In a drive shaft's universal joint, the cross pushes its bearing cups outward. A clip on each cup has to stop that, and also centre the cross. Datum: the joint's centre, along the cup's axis.

- The cup has a groove 18.58 mm across and 1.4 mm wide, which starts at 15.8 mm.
- The yoke's ear has its flat inner face at 17 mm, around a 20 mm bore. The face is flat to 13.5 mm from the axis on the side toward the hub.
- The clip sits between the groove's inner wall and that face.
- Tolerances shift the gap by up to 0.1 mm either way, and the cross's end play must end up between 0.03 and 0.08 mm.
- Outward push: about 1 kN.
- It goes on from the side, after the cup is pressed in, and mustn't rattle or fly off.
- Grease, mud and salt water.
- 160,000 a year.

The gap from the groove's wall to the ear is 17 - 15.8 = 1.2 mm, so that is the middle thickness. To take up the tolerances the clip is made in five, from 1.1 to 1.3 mm in steps of 0.05, and picked by gauge.

It is blanked from hard spring strip, ground on both faces to its grade, then tumbled and phosphated. One blanking tool serves all grades.

The clip is an open ring of 18.5 mm inside, 0.08 mm tight on the groove, so it doesn't rattle. It wraps about 216 degrees. Its mouth is 17.6 mm wide, so it has to spring open by 1 mm to go on, and it then holds itself. The tips are rounded to ride over the cup.

At 22.6 mm outside it overlaps the ear by 1.3 mm around the bore and stays well within the flat. That is some 58 mm² of contact, or about 17 MPa under 1 kN. The groove's wall has less, some 28 mm², and so bears about 36 MPa, which is still little for steel.

The model, in OpenSCAD:

```openscad
// C-clip. Opens toward +X. z = 0 lies on the groove's inner wall, 15.8 mm from the joint's centre, and +Z points outward.

$fn = 192;

CLIP_GRADES = [1.1, 1.15, 1.2, 1.25, 1.3]; // ground thicknesses, picked by gauge for an end play of 0.03 to 0.08
CLIP_T = CLIP_GRADES[2];
CLIP_ID = 18.5;
CLIP_OD = 22.6;
CLIP_GAP = 17.6;
CLIP_TIP = 0.6;

module gap() {
    translate([0, -CLIP_GAP / 2])
        square([CLIP_OD, CLIP_GAP]);
}

module front() {
    translate([CLIP_OD / 4, -CLIP_OD / 2])
        square([CLIP_OD, CLIP_OD]);
}

module clip() {
    linear_extrude(height = CLIP_T)
        difference() {
            // The bore is cut after the rounding, so only the tips are rounded.
            offset(r = CLIP_TIP)
                offset(delta = -CLIP_TIP)
                    difference() {
                        circle(d = CLIP_OD);
                        gap();
                        front();
                    }
            circle(d = CLIP_ID);
        }
}

clip();
```
